- Takes current (27 mA, 37 mA stalled) from the can of an LR44 cell to a switch pin, with no wire between them.
- Datum: middle of the contact's foot, on the back wall of its slot. x runs toward the switch, h up, d toward the cell.
- Slot in ABS: 5 mm wide, open at the top at h 3.2, holding the contact by its edges. It is pushed in from above and must stay there unaided.
- Cell face at d 0.85 for the thickest cell; cells may be 0.4 mm thinner. The cell, 11.6 mm across, centre at h 1.4, slides in from below. Its bay starts at h −1 and has its side wall at d 0.7. An opening 2.6 mm wide in the middle of that wall goes back to d −0.35, behind the slot's back wall.
- Switch pin: rear face at x 9.0, d 0.75 to 1.35, h 2.6 to 5.8. To be soldered clear of the plastic.
- Shaking throws the 2 g cell about at 21 m/s², 130 times a second.
- 300,000 a year.

The part must be spring, fastener and conductor at once, so it is stamped from 0.15 mm spring steel, nickel plated. A progressive die suits the volume.

Two posts stand in the slot. Their barbs measure 5.2 mm across and bite 0.1 mm into each side. A 2 mm wide leaf hangs between them from a bar at the top, and its tip turns back so that the rising cell slides past it.

Leaf and posts bend together. They are set to give 0.45 mm and press with about 1 N, to be tested, against the 0.04 N that shaking puts on the cell. At the leaf's root that is 1 N × 4 mm / 0.0075 mm³ = 530 MPa, which hard spring strip takes. The program draws the leaf as fitted, at 11° to the posts. The die must form it at 18°, which puts its free crown at d 1.3; formed as drawn, it would only touch the thickest cell and not press.

The arm leaves at h 3.6, above the slot, and turns in as a flag against the pin's rear face. The solder joint is therefore in the open. That bend has a 0.9 mm radius, larger than the leaf's, because it runs with the grain.

CAD program (CadQuery, mm):

```python
"""Plus contact. On the cell's can. Its arm ends in a flag for the switch's end pin.

Drawn as fitted, with the leaf pressed back by 7 degrees. The brief's h is y here, and its d is z."""

import math
import cadquery as cq

PLAY = 0.05
CELL_H = 5.4
CELL_X = 13.9
STRIP_T = 0.15
CONTACT_W = 4.8
CONTACT_H = 6.1  # the leaf's tip is 1 inside the bay, whose walls centre the cell before it gets there
CONTACT_Y = 3.55  # the plate's back
CONTACT_CORNERS = (0.3, 0.8)  # radii at foot and top
CONTACT_BAR = 0.9  # joins posts and leaf at the top
LEAF_W = 2
LEAF_GAP = 0.3
LEAF_ROOT = 0.3  # flat between the bar and the first bend
LEAF_BEND_R = 0.6
LEAF_ANGLE = 11
LEAF_ARC_R = LEAF_BEND_R + STRIP_T / 2
LEAF_L = (CONTACT_Y - STRIP_T - CELL_H / 2 - 2 * LEAF_ARC_R * (1 - math.cos(math.radians(LEAF_ANGLE)))) / math.sin(math.radians(LEAF_ANGLE))
SKI_ANGLE = 62  # the tip turns back as a lead-in for the cell
SKI_L = 0.9  # with no cell in, the tip still lies behind the bay's wall
BARB = 0.2
BARB_L = 0.7
BARB_H = 2.4
ARM_H = 3.6  # an arm takes each contact forward out of the bay, so that no lead or solder lies beside the cell
ARM_W = 1
FLAG_L = 0.5  # the plus arm turns in and lies on the switch's end pin
FLAG_BEND_R = 1.5 * LEAF_BEND_R  # this bend runs with the grain of the strip
SWITCH_X = 23.1
PIN_SIZE = (0.6, 0.4, 3.2)
PIN_X = SWITCH_X - PIN_SIZE[1] / 2  # the pins' rear face
FLAG_X = PIN_X - PLAY / 2 - CELL_X  # the plus arm's reach, from the contact's middle


def contact_plate():
    """Two barbed posts, and a leaf that hangs between them."""
    leaf_top = CONTACT_H - CONTACT_BAR
    plate = (
        cq.Workplane("XY")
        .box(CONTACT_W, CONTACT_H, STRIP_T, centered=(True, False, False))
        .edges("|Z and <Y").fillet(CONTACT_CORNERS[0])
        .edges("|Z and >Y").fillet(CONTACT_CORNERS[1])
        .cut(cq.Workplane("XY").box(LEAF_W + 2 * LEAF_GAP, leaf_top, STRIP_T, centered=(True, False, False)))
    )
    for s in (1, -1):
        barb = (
            cq.Workplane("XY")
            .polyline([(s * CONTACT_W / 2, BARB_H - BARB_L), (s * (CONTACT_W / 2 + BARB), BARB_H), (s * CONTACT_W / 2, BARB_H + BARB / 2)])
            .close()
            .extrude(STRIP_T)
        )
        plate = plate.union(barb)

    lean = math.radians(LEAF_ANGLE)
    ski = math.radians(SKI_ANGLE - LEAF_ANGLE)
    knee = (-LEAF_ARC_R * math.sin(lean), LEAF_ARC_R * (1 - math.cos(lean)))
    nose = (-LEAF_ARC_R * (math.sin(lean) + math.sin(ski)), LEAF_ARC_R * (math.cos(ski) - math.cos(lean)))
    path = (
        cq.Workplane("YZ")
        .moveTo(leaf_top, STRIP_T / 2)
        .lineTo(leaf_top - LEAF_ROOT, STRIP_T / 2)
        .tangentArcPoint(knee)
        .polarLine(LEAF_L, 180 - LEAF_ANGLE)
        .tangentArcPoint(nose)
        .polarLine(SKI_L, 180 - LEAF_ANGLE + SKI_ANGLE)
    )
    leaf = (
        cq.Workplane("XZ", origin=(0, leaf_top, 0))
        .rect(LEAF_W, STRIP_T, centered=(True, False))
        .sweep(path)
    )
    return plate.union(leaf)


corner_r = FLAG_BEND_R + STRIP_T / 2
arm_path = (
    cq.Workplane("XZ", origin=(0, ARM_H, 0))
    .moveTo(CONTACT_W / 2, STRIP_T / 2)
    .lineTo(FLAG_X - FLAG_BEND_R - STRIP_T, STRIP_T / 2)
    .tangentArcPoint((corner_r, corner_r))
    .line(0, FLAG_L)
)
arm = (
    cq.Workplane("YZ", origin=(CONTACT_W / 2, ARM_H, 0))
    .rect(ARM_W, STRIP_T, centered=False)
    .sweep(arm_path)
)

result = contact_plate().union(arm)
```
